Inside a slide's carriage, four of these guide a steel sealing strip, 75 mm wide and 0.1 mm thick, over the carriage and back down; that makes 1,600 a year. Each turns on two 4 mm steel pins that stand 10.1 mm out of facing arms, 80 mm apart. The strip runs centrally, pulled with 10 N, at 500 mm/s, and touches the roller 5 mm from its axis. In one position a cross wall lies 5.5 mm from the axis and meets the arms in corners of 3.5 mm radius. Fixed covers lie 5 mm below the axis there and 5.1 mm below it in the other position, from 38.2 mm off the centre outward. No grease may be used, and wear dust must stay low.

Running dry on steel pins and against a steel strip points to acetal. At 500 mm/s a 10 mm roller turns at about 950 rpm under a few newtons, which it stands without grease.

The barrel is 10 mm across and 75 mm long, the same as the strip. Beyond it the roller steps down to 7 mm hubs, because a full-size end would touch the fixed covers beside the cross wall and pass only 0.1 mm over them in the other position; the hub clears them by 1.5 mm or more. Overall length is 79 mm, 1 mm less than the gap between the arms. The hubs' ends are chamfered 0.5 mm, which leaves the roller 0.7 mm of end play between the rounded corners.

Each end has a 4.1 mm blind hole, 10.5 mm deep. That is deeper than the pin stands out, so a pin never bottoms when the roller drifts sideways. It is turned and drilled from ground rod, which already has the barrel's diameter.

CAD program (build123d, mm):

```python
"""Strip roller. Origin: its middle. The hubs keep the barrel over the strip; their chamfers clear the round corners between the carriage's arms."""

import math
from build123d import *

DRILL_POINT = 140
LEAD_IN = 0.5
STRIP_W = 75
GAP = 0.3
ROLLER_D = 10
ROLLER_L = 79
ROLLER_HUB_D = 7
ROLLER_BORE = 4.1
ROLLER_BORE_DEPTH = 10.5


def outline(corners):
    """A face from a list of corners, rounded where a corner gives a radius."""
    with BuildSketch() as sketch:
        Polygon(*[c[:2] for c in corners], align=None)
        for u, v, radius in (c for c in corners if len(c) == 3):
            fillet(sketch.vertices().sort_by_distance((u, v, 0))[0], radius)
    return sketch.sketch


UP = (0, 0, 0)
DOWN = (180, 0, 0)
HANG = (Align.CENTER, Align.CENTER, Align.MAX)


def on(facing, points):
    return Locations(*[Location(point, facing) for point in points])


def bore(d, depth, chamfer=0):
    Cylinder(d / 2, depth, align=HANG, mode=Mode.SUBTRACT)
    if chamfer:
        Cone(d / 2, d / 2 + chamfer, chamfer, align=HANG, mode=Mode.SUBTRACT)


def point_length(d):
    return d / 2 / math.tan(math.radians(DRILL_POINT / 2))


def blind(d, depth):
    bore(d, depth)
    with Locations((0, 0, -depth)):
        Cone(0, d / 2, point_length(d), align=HANG, mode=Mode.SUBTRACT)


def turned(corners, mode=Mode.ADD):
    """Revolves (radius, z) corners about z."""
    revolve(Plane.XZ * outline(corners), Axis.Z, mode=mode)


r, hub, barrel, end = ROLLER_D / 2, ROLLER_HUB_D / 2, STRIP_W / 2, ROLLER_L / 2
with BuildPart() as roller:
    turned([(0, -end), (hub - LEAD_IN, -end), (hub, LEAD_IN - end), (hub, -barrel), (r - GAP, -barrel), (r, GAP - barrel),
            (r, barrel - GAP), (r - GAP, barrel), (hub, barrel), (hub, end - LEAD_IN), (hub - LEAD_IN, end), (0, end)])
    for facing, z in ((UP, end), (DOWN, -end)):
        with on(facing, [(0, 0, z)]):
            blind(ROLLER_BORE, ROLLER_BORE_DEPTH)
            bore(ROLLER_BORE, ROLLER_BORE_DEPTH, GAP)

result = roller.part
```
